Three spur gears in a row bring a motor's rotation down to a worm at the motor's own speed. This is the last one, on the worm's end. Positions are in mm from its inner face.

- Worm: plain end 11.97 across, shoulder at 0, circlip groove starting at 18; key 4 x 4 x 16, its top 7.5 from the axis.
- Idler: 23 teeth, module 1.25, pressure angle 20°, face from 0 to 12, centres 28.125 away.
- Motor pinion at the far end of the row: 22 teeth.
- Bay round the teeth 31 across; beyond 13.4 a bay 26 across.
- 4.1 N m steady, 6.2 N m for a moment, 1,750 rpm, both ways, splashed with oil.
- 300 a year.

Equal speed at both ends means the same 22 teeth as the pinion, and the given centres agree: 1.25 × (22 + 23) / 2 = 28.125 mm. The tips then measure 30 mm and clear the bay by 0.5 mm.

The toothed part is 12 mm wide like its mate. A 22 mm hub carries on to 18 mm, which gives the key its length and puts the end face right at the circlip groove. No spacer is needed.

At 6.2 N m the teeth carry 450 N. Root bending is about 450 / (12 × 1.25) × 2.8 = 84 MPa, so wear of the flanks matters more than breakage. That is why I choose 42CrMo4 and nitride it after hobbing; it distorts little, and the teeth need no grinding. The bore is ground afterwards. Above the keyway 4.4 mm of metal remain to the tooth root. Its corners have a 0.16 mm radius.

The model, in CadQuery:

```python
"""Driven gear. Keyed on the worm."""

import math
import cadquery as cq

EDGE = 0.5
PRESSURE_ANGLE = 20
GEAR_MODULE = 1.25
GEAR_TEETH = 22
GEAR_W = 12
GEAR_BACKLASH = 0.06
GEAR_BORE = 12
GEAR_HUB_D = 22
GEAR_L = 18
GEAR_KEY = (4, 4, 16)  # DIN 6885 A
GEAR_KEYWAY_R = GEAR_BORE / 2 + 1.8
GEAR_KEYWAY_CORNER = 0.16


def polar(r, angle):
    return r * math.cos(math.radians(angle)), r * math.sin(math.radians(angle))


def keyway(roof, z0, z1, width, corner):
    """A keyway on the +x side of a bore along z."""
    return (
        cq.Workplane("XY", origin=(0, 0, z0))
        .center(roof / 2, 0)
        .rect(roof, width)
        .extrude(z1 - z0)
        .edges("|Z")
        .fillet(corner)
    )


def tip_r(teeth):
    return GEAR_MODULE * (teeth / 2 + 1)


def tooth_gaps(teeth, z):
    """The gaps between involute teeth, from z up; one of the teeth stands on +x."""
    pressure, tip = math.radians(PRESSURE_ANGLE), tip_r(teeth)
    base, root = GEAR_MODULE * teeth / 2 * math.cos(pressure), tip - 2.25 * GEAR_MODULE
    at_base = (math.pi / 2 + GEAR_BACKLASH / GEAR_MODULE) / teeth - math.tan(pressure) + pressure
    start = max(base, root + 0.4 * GEAR_MODULE)
    rolls = [(r, math.acos(min(base / r, 1))) for r in (start + (tip + EDGE - start) * k / 6 for k in range(7))]
    lower, upper = [
        [polar(r, side * math.degrees(at_base + math.tan(roll) - roll)) for r, roll in rolls] for side in (-1, 1)
    ]
    gap = (
        cq.Workplane("XY", origin=(0, 0, z))
        .moveTo(*lower[0])
        .spline(lower[1:], includeCurrent=True)
        .lineTo(*upper[-1])
        .spline(upper[-2::-1], includeCurrent=True)
        .threePointArc((root, 0), lower[0])
        .close()
        .extrude(GEAR_L)
        .val()
    )
    return cq.Workplane("XY").polarArray(0, 180 / teeth, 360, teeth).eachpoint(lambda loc: gap.moved(loc))


def driven_blank():
    bore, tip, hub = GEAR_BORE / 2, tip_r(GEAR_TEETH), GEAR_HUB_D / 2
    return (
        cq.Workplane("XZ")
        .polyline([
            (bore + EDGE, 0), (tip - EDGE, 0), (tip, EDGE), (tip, GEAR_W - EDGE), (tip - EDGE, GEAR_W),
            (hub, GEAR_W), (hub, GEAR_L - EDGE), (hub - EDGE, GEAR_L), (bore, GEAR_L), (bore, EDGE),
        ])
        .close()
        .revolve(360, (0, 0, 0), (0, 1, 0))
    )


result = (
    driven_blank()
    .cut(keyway(GEAR_KEYWAY_R, 0, GEAR_L, GEAR_KEY[0], GEAR_KEYWAY_CORNER))
    .cut(tooth_gaps(GEAR_TEETH, 0))
)
```
